This part closes a robotic mower's electronics tub from above. Datum: ground below the rear axle's middle; x forward, y left, z up, mm.
- Tub rim: z 142, corners (−66,±84) (−34,±118) (44,±118) (104,±94) (312,±94) (340,±108) (387,±108); 3 mm cord seal. Screws 3.9 at (−76,±68) (−38,±127) (58,±123) (150,±104) (235,±104) (322,±109) (397,±64). Pegs Ø5 at (182,±105).
- Battery 108×76×66: front x 26, underside z 148, leaves rearward. Receptacle spigot Ø16.6 at z 160; screws y ±34.5, z 151.
- Hatch: pins Ø3 at (−44,±40.4,235), magnets Ø13 at (−76,±54,156).
- Height shaft at x 243: Ø16 to z 236.6, Ø13 above, with O-ring. Its stop lug, Ø6 at radius 47, z 226 to 229, turns 150° each way from straight ahead. Detent spring: screw at (203,−36).
- Magnets to sense through the wall: (42,±9), down to z 236.5. Caster magnets to sense inside: (366,±92), z 150.
- Vision board: holes 58×49 about x 135.
- Socket Ø16 (330,−22), grommet Ø14 (330,22), pressure vent Ø5 (195,−76).
- Shell above: underside z 251.5, to be propped at x −18 to −6, y ±18.
- Water jets; 20,000 yearly.

The seal needs one unbroken skin, so cover, battery bay and shaft housing are a single injection moulding in glass-filled PP, 3 mm thick, which pays at 20,000 a year.

The bay is a pocket open to the rear. The battery stays outside the sealed room, and only the receptacle's round window passes through. The bay tapers so that its core can slide out rearward; this thins its floor from 3 mm at the front to 2 mm at the mouth.

Over the height shaft the housing rises to z 236, and the stop magnets are sensed through its roof. A lower hood at z 169 covers the casters' sensors.

The two rear screws stand 136 mm apart, and the floor between them would lift off the cord. A rib 15 mm deep stiffens it there. One peg enters a round hole and the other a slot across the mower, so shrinkage can't jam them. Hatch lugs, magnet seats and board posts are moulded on.

The model, in CadQuery:

```python
"""Inner cover."""

import math
import cadquery as cq

SKIN = 2.5
WALL = 3.0
DRAFT = 1.0
CLEAR = 4.4
SMALL_BOSS = 6.2
SMALL_PILOT = 2.3
PIN_TIGHT = 3
HATCH_PIVOT = (-44, 235)
HATCH_HINGE = (40.4, 2.2)
STOP_FLOOR = 254
STOP_LEG = (42, 9)
TUB = [(-66, 84), (-34, 118), (44, 118), (104, 94), (312, 94), (340, 108), (387, 108)]
TUB_RADII = (16, 16, 30, 40, 24, 16, 20)
RIM_Z = 142
RIM_W = 5
SEAL_RIB = (-60, 76, 15, 1.4)  # under the inner cover, along the seal's rear run: x, half length, depth and thickness
COVER_GATE = (153, 84, 4.6)  # the stub of the inner cover's sprue, cut off level with that rib
GUSSETS = (137, 168, 196, 222, 250, 274)
WHEEL_WELL = (-46, 101, 224)
DOWEL = (182, 105, 153)
DOWEL_D = 5
COVER_SCREWS = [(-76, 68), (-38, 127), (58, 123), (150, 104), (235, 104), (322, 109), (397, 64)]
HOUSING, HOUSING_TOP, HOOD_X, HOOD_TOP = (29, 300, 58), 236, 296, 169  # the raised parts of the inner cover
PACK, PACK_X, PACK_Z = (108, 76, 66), 26, 148  # a 20 V slide-on tool pack: sizes, front end, underside
TERMINAL_Z = 160
TERMINAL_HOLE = 17
TERMINAL_SCREW = (19, 34.5, 151)
BAY_MOUTH = [(-79, 142), (-56, 220)]
CATCH = (-76, 54, 156)
CATCH_MAGNET = (13, 4.5, 1.7)
PCB = 1.6
HALL_SCREW = 14
HALL_PEG = 30
HALL_PLUG = 22.5
HALL_TAILS = (4, 8, 2.2)  # the room behind the board for its plug's solder tails
VISION_X = 135
VISION_HOLES = (58, 49)
SOCKET, GROMMET, VENT = (330, -22, 16), (330, 22, 14), (195, -76, 5)  # place and hole
CUTTER_X = 243
LIFT = 20
LEAD = 48
DIAL_TURN = 360 * LIFT / LEAD
SLEEVE_TOP = 226
DIAL_LUG_R = 47
DIAL_LUG_D = 6
DETENT_R = 36
DETENT_X = 203
CASTER = (366, 92)

SIDE = "XZ"  # (x, z) as seen from the right; heights run to the right
FRONT = "YZ"  # (y, z) as seen from the front; heights run forward


def slope(degrees):
    return math.tan(math.radians(degrees))


def polar(r, degrees):
    return r * math.cos(math.radians(degrees)), r * math.sin(math.radians(degrees))


def pairs(points):
    """Each point and its twin on the other side."""
    return [(p[0], s * p[1], *p[2:]) for p in points for s in (-1, 1)]


def both(*shapes):
    return [s for shape in shapes for s in (shape, shape.mirror("XZ"))]


def solids(*shapes):
    """Several shapes on one workplane, to be joined or cut in one go."""
    return cq.Workplane().newObject(list(shapes))


def outline(half):
    """A plan, anticlockwise, from the corners of its left side listed from rear to front."""
    return [(x, -y) for x, y in half] + list(half[::-1])


def rectangle(x0, x1, y0, y1):
    return [(x0, y0), (x1, y0), (x1, y1), (x0, y1)]


def mitre(a, b):
    """The step that lies 1 from two faces with the normals a and b."""
    return (a + b) * (1 / (1 + a.dot(b)))


def rounded(points, radii):
    """A closed wire through corners, each rounded to its radius."""
    p, edges, arcs = [cq.Vector(v) for v in points], [], []
    for k, r in enumerate(radii):
        if not r:
            arcs.append([p[k]] * 3)
            continue
        a, b = (p[k - 1] - p[k]).normalized(), (p[(k + 1) % len(p)] - p[k]).normalized()
        half = a.getAngle(b) / 2
        arcs.append((p[k] + a * (r / math.tan(half)), p[k] + (a + b).normalized() * (r / math.sin(half) - r), p[k] + b * (r / math.tan(half))))
    for k, r in enumerate(radii):
        if r:
            edges.append(cq.Edge.makeThreePointArc(*arcs[k]))
        edges.append(cq.Edge.makeLine(arcs[k][2], arcs[(k + 1) % len(p)][0]))
    return cq.Wire.assembleEdges(edges)


def grown(corners, radii, by, z):
    """The wire of a plan at height z, moved outward."""
    p = [cq.Vector(c) for c in corners]
    radii = radii if isinstance(radii, (list, tuple)) else [radii] * len(p)
    hand = math.copysign(1, sum(p[k - 1].cross(p[k]).z for k in range(len(p))))
    out = [(p[k] - p[k - 1]).cross(cq.Vector(0, 0, hand)).normalized() for k in range(len(p))]
    turns = [(out[k], out[(k + 1) % len(p)]) for k in range(len(p))]
    return rounded([v + mitre(a, b) * by + cq.Vector(0, 0, z) for v, (a, b) in zip(p, turns)],
                   [r and max(r + by * math.copysign(1, a.cross(b).z * hand), 0.3) for r, (a, b) in zip(radii, turns)])


def prism(corners, root, tip, radii=0, grow=0.0, draft=DRAFT, plane="XY"):
    """A plan drawn from its root to its tip, where it is smaller by the draft."""
    base = grown(corners, radii, grow, root)
    if draft:
        solid = cq.Solid.makeLoft([base, grown(corners, radii, grow - abs(tip - root) * slope(draft), tip)], True)
    else:
        solid = cq.Solid.extrudeLinear(base, [], cq.Vector(0, 0, tip - root))
    return solid.moved(cq.Location(cq.Plane.named(plane)))


def peg(x, y, root, tip, d, draft=0.6, plane="XY"):
    """A boss or hole, d across at its tip."""
    at, way, length = cq.Vector(x, y, root), cq.Vector(0, 0, tip - root), abs(tip - root)
    if draft:
        solid = cq.Solid.makeCone(d / 2 + length * slope(draft), d / 2, length, at, way)
    else:
        solid = cq.Solid.makeCylinder(d / 2, length, at, way)
    return solid.moved(cq.Location(cq.Plane.named(plane)))


def bore(x, y, z0, z1, d, plane="XY"):
    return peg(x, y, z0, z1, d, 0, plane)


def pilot(x, y, mouth, end, d, plane="XY"):
    """The cored hole for a thread-forming screw."""
    return peg(x, y, mouth, end, d + 0.15 - 2 * abs(end - mouth) * slope(0.6), 0.6, plane)


def rib(a, b, root, tip, thick=1.6, draft=0.6):
    """A rib from a to b in plan, that thick at its tip."""
    a, b = cq.Vector(a), cq.Vector(b)
    side = (b - a).normalized().cross(cq.Vector(0, 0, thick / 2))
    return prism([a - side, a + side, b + side, b - side], tip, root, draft=-draft)


def beyond(point, normal):
    """All that lies past a plane."""
    return cq.Solid.makeCylinder(1000, 1000, cq.Vector(point), cq.Vector(normal))


def across(profile, y0, y1, radii=0, grow=0.0):
    return prism(profile, -y0, -y1, radii, grow, 0, SIDE)


def bay_outline():
    return rectangle(-PACK[1] / 2 - 2, PACK[1] / 2 + 2, RIM_Z + WALL, PACK_Z + PACK[2] + 2)


def tub_plan(root, tip, grow=0.0, draft=0.0):
    return prism(outline(TUB), root, tip, TUB_RADII + TUB_RADII[::-1], grow, draft)


def rim_point(x, y):
    """The nearest point in the middle of the tub's wall."""
    p, vertex = cq.Vector(x, y, 0), cq.Vertex.makeVertex(x, y, 0)
    wall = grown(outline(TUB), TUB_RADII + TUB_RADII[::-1], -1.5, 0)
    edge = min(wall.Edges(), key=lambda e: e.distance(vertex))
    if edge.geomType() == "CIRCLE":
        centre = edge.arcCenter()
        return centre + (p - centre).normalized() * edge.radius()
    start = edge.startPoint()
    way = (edge.endPoint() - start).normalized()
    return start + way * (p - start).dot(way)


def lug(x, y, root, tip, d):
    """A flat arm from the tub's wall out to a screw."""
    a, b = rim_point(x, y), cq.Vector(x, y, 0)
    way = (b - a).normalized() * (d / 2)
    side = way.cross(cq.Vector(0, 0, 1))
    return prism([a - side, a + side, b + way + side, b + way - side], root, tip, (0, 0, d / 2 - 0.3, d / 2 - 0.3), draft=0)


def hall_posts(place, root):
    """A screw boss and a locating peg, from the wall at root (measured in the board's frame) up to its back."""
    return [s.moved(place) for s in (peg(HALL_SCREW, 0, root, 0, SMALL_BOSS), peg(HALL_PEG, 0, root, 0, 3.6), bore(HALL_PEG, 0, -1, PCB + 0.4, 1.9))]


STOP_HALLS = [cq.Location((x, y, HOUSING_TOP - WALL - 1), (1, 0, 0), 180) for x, y in pairs([STOP_LEG])]
LIFT_HALLS = [cq.Location((x, y, HOOD_TOP - WALL - 7), (0, 0, 1), -math.copysign(90, y)) * cq.Location((0, 0, 0), (1, 0, 0), 180)
              for x, y in pairs([CASTER])]


def cover_room(wall=0.0):
    """The housing over the height unit and the hood over the casters."""
    x0, x1, y = HOUSING
    hood = tub_plan(RIM_Z + 1 - 2 * wall, HOOD_TOP - wall, -wall, 1.5).intersect(beyond((HOOD_X + wall - 12, 0, RIM_Z), (1, 0, -0.03)))
    return prism(rectangle(x0, x1, -y, y), RIM_Z + 1 - 2 * wall, HOUSING_TOP - wall, (5, 24, 24, 5), -wall).fuse(hood)


def bay_room():
    return prism(bay_outline(), PACK_X + 3, -110, 4, draft=-0.55, plane=FRONT)


def terminal_window():
    return peg(0, TERMINAL_Z, PACK_X, HOUSING[0] + WALL + 2, TERMINAL_HOLE, plane=FRONT)


def hatch_lugs():
    (x, z), (y, half) = HATCH_PIVOT, HATCH_HINGE
    side = across([(x - 7, 216), (x + 8, 216), (x + 3.4, z + 3.4), (x - 3.4, z + 3.4)], 30, 50, (0, 0, 3.4, 3.4))
    stop = prism(rectangle(x - 8, x - 3.6, y - half - 5, y), 217, z - 9, draft=0.6)
    return both(side.intersect(prism(rectangle(x - 20, x + 20, y - half, y + half), 216, 245, grow=0.2, draft=0.6)), stop)


top, roof = RIM_Z + WALL, HOUSING_TOP - WALL
bay_top = PACK_Z + PACK[2] + 2 + WALL
(mouth_x, mouth_z), (x1, z1) = BAY_MOUTH
vision = [(VISION_X + a * VISION_HOLES[0] / 2, b * VISION_HOLES[1] / 2) for a in (-1, 1) for b in (-1, 1)]

cover = (
    cq.Workplane(obj=tub_plan(RIM_Z, top, RIM_W))
    .union(solids(
        *(lug(x, y, RIM_Z, top, 10) for x, y in pairs(COVER_SCREWS)),
        *(lug(x, y, RIM_Z, top, 11) for x, y, _ in pairs([DOWEL])),
        prism(rectangle(mouth_x - 1, -60, -60, 60), RIM_Z, top, draft=0),
    ), clean=False)
    .union(solids(cover_room()), clean=False)
)

# The battery bay, with the hatch's hinge lugs and magnet seats, and two props for the shell
bay = prism(rectangle(-90, HOUSING[0] + 3, -PACK[1] / 2 - 5.8, PACK[1] / 2 + 5.8), RIM_Z + 1, bay_top + 0.5, draft=0.6)
bay = bay.intersect(beyond((mouth_x, 0, mouth_z), (z1 - mouth_z, 0, mouth_x - x1)))
seat, y, z = CATCH[0] + CATCH_MAGNET[1], *CATCH[1:]
cover = (
    cover.union(solids(bay), clean=False)
    .union(solids(*hatch_lugs(), *(rib((-18, v), (-6, v), bay_top - 1, STOP_FLOOR - SKIN, 2) for v in (-18, 18))), clean=False)
    .union(solids(*both(
        prism(rectangle(seat - 0.4, seat + 2.6, y - 12, y + 9.5), RIM_Z + 1, z + 9, draft=0.55),
        prism(rectangle(seat + 1, seat + 10.5, y - 2.9, y + 2.9), RIM_Z + 1, z + 3.2, draft=0.55),
    )), clean=False)
    .cut(solids(*both(
        bore(y, z, seat - 2, seat, CATCH_MAGNET[0] + 0.4, FRONT),
        pilot(y, z, seat - 1, seat + 9, SMALL_PILOT, FRONT),
    )), clean=False)
)

# A rib that keeps the bay's floor down on the seal between the two rear screws; the sprue's stub
x, y, depth, thick = SEAL_RIB
cover = cover.union(solids(
    rib((x, -y), (x, y), RIM_Z + 1, RIM_Z - depth, thick),
    peg(*COVER_GATE[:2], RIM_Z + 1, RIM_Z - depth, COVER_GATE[2], DRAFT),
), clean=False)

# The inner walls of the wheel wells
x0, x1, z = WHEEL_WELL
wells = (
    tub_plan(top - 1, z, -1.2, 0.55)
    .cut(tub_plan(top - 2, z + 1, -4.6, -0.55))
    .intersect(prism(rectangle(x0, x1, -130, 130), RIM_Z, z + 2, draft=0.6))
)
gussets = [
    rib((x, HOUSING[2] - 2.5), (x, 92), top - 1, top + 60, 1.4).cut(beyond((x, 92, top + 4), (0, 3, 2)))
    for x in GUSSETS[:2] + GUSSETS[3:5] + (60, 98)
]
cover = (
    cover.union(solids(*wells.Solids()), clean=False)
    .union(solids(*both(*gussets)), clean=False)
    .cut(solids(cover_room(WALL).cut(beyond((HOUSING[0] + WALL, 0, RIM_Z), (-1, 0, slope(DRAFT))))), clean=False)
    .cut(solids(
        bay_room(),
        across([(-100, RIM_Z - 1), (-100, top + 1), (mouth_x + 1.2, top + 1), (mouth_x - 0.3, RIM_Z - 1)], -61, 61),
    ), clean=False)
    .union(solids(*(peg(y, z, PACK_X + 4, x, SMALL_BOSS, plane=FRONT) for x, y, z in pairs([TERMINAL_SCREW]))), clean=False)
    .cut(solids(
        terminal_window(),
        *(pilot(y, z, x - 1, x + 8, SMALL_PILOT, FRONT) for x, y, z in pairs([TERMINAL_SCREW])),
        bore(*HATCH_PIVOT, -50, 50, PIN_TIGHT, SIDE),
    ), clean=False)
)

# The dial shaft's bearing, its two stops, and the boss of the detent
stop = DIAL_TURN + math.degrees(2 * math.asin(DIAL_LUG_D / 2 / DIAL_LUG_R))
cover = (
    cover.union(solids(
        peg(CUTTER_X, 0, roof + 1, SLEEVE_TOP + WALL + 0.3, 21),
        peg(CUTTER_X, 0, roof + 1, HOUSING_TOP + 5, 21),
        *(peg(CUTTER_X + x, y, roof + 1, SLEEVE_TOP, DIAL_LUG_D - 0.05) for x, y in pairs([polar(DIAL_LUG_R, stop)])),
        peg(DETENT_X, -DETENT_R, roof + 1, HOUSING_TOP + 7, SMALL_BOSS),
        prism(rectangle(DETENT_X - 9, DETENT_X + 5, -DETENT_R - 6, -DETENT_R + 6), roof - 0.8, roof + 1, draft=0),
        bore(DETENT_X - 6, -DETENT_R, roof - 2.4, roof, 1.9),
    ), clean=False)
    .cut(solids(
        peg(CUTTER_X, 0, 220, HOUSING_TOP + 3, 16.15),
        bore(CUTTER_X, 0, 220, 250, 13.4),
        pilot(DETENT_X, -DETENT_R, roof - 1, HOUSING_TOP + 5.8, SMALL_PILOT),
    ), clean=False)
    .cut(solids(peg(CUTTER_X, 0, SLEEVE_TOP + WALL, SLEEVE_TOP + WALL + 3, 16, 20)), clean=False)  # the lead-in for the O-ring
)

# Posts for the sensor and vision boards; holes for screws, socket, grommet and vent; a hole and a slot for the tub's pegs
(x, y, _), r = DOWEL, DOWEL_D / 2 + 0.2
cover = (
    cover.union(solids(
        *(s for place in STOP_HALLS for s in hall_posts(place, -2)),
        *(peg(HALL_SCREW, 0, -2, -10, SMALL_BOSS).moved(place) for place in STOP_HALLS),
        *(s for place in LIFT_HALLS for s in hall_posts(place, -8)),
        *(peg(vx, vy, roof + 1, roof - 8, SMALL_BOSS) for vx, vy in vision),
    ), clean=False)
    .cut(solids(
        *(pilot(HALL_SCREW, 0, 1, -8.5, SMALL_PILOT).moved(place) for place in STOP_HALLS + LIFT_HALLS),
        *(pilot(vx, vy, roof - 9, roof + 0.6, SMALL_PILOT) for vx, vy in vision),
    ), clean=False)
    .cut(solids(
        *(bore(sx, sy, RIM_Z - 1, top + 1, CLEAR) for sx, sy in pairs(COVER_SCREWS)),
        *(bore(hx, hy, RIM_Z - 1, HOOD_TOP + 1, d) for hx, hy, d in (SOCKET, GROMMET, VENT)),
    ), clean=False)
    .cut(solids(
        bore(x, -y, RIM_Z - 1, top + 1, 2 * r),
        prism(rectangle(x - r, x + r, y - r - 0.6, y + r + 0.6), RIM_Z - 1, top + 1, r - 0.05, draft=0),
    ), clean=False)
)

# Pockets in the roof for the solder tails of the stop sensors' plugs
length, width, depth = HALL_TAILS
pocket = prism(rectangle(HALL_PLUG - length / 2, HALL_PLUG + length / 2, -width / 2, width / 2), -depth, 0, 1.5, draft=-20)
cover = cover.cut(solids(*(pocket.moved(place) for place in STOP_HALLS)), clean=False)

result = cover
```
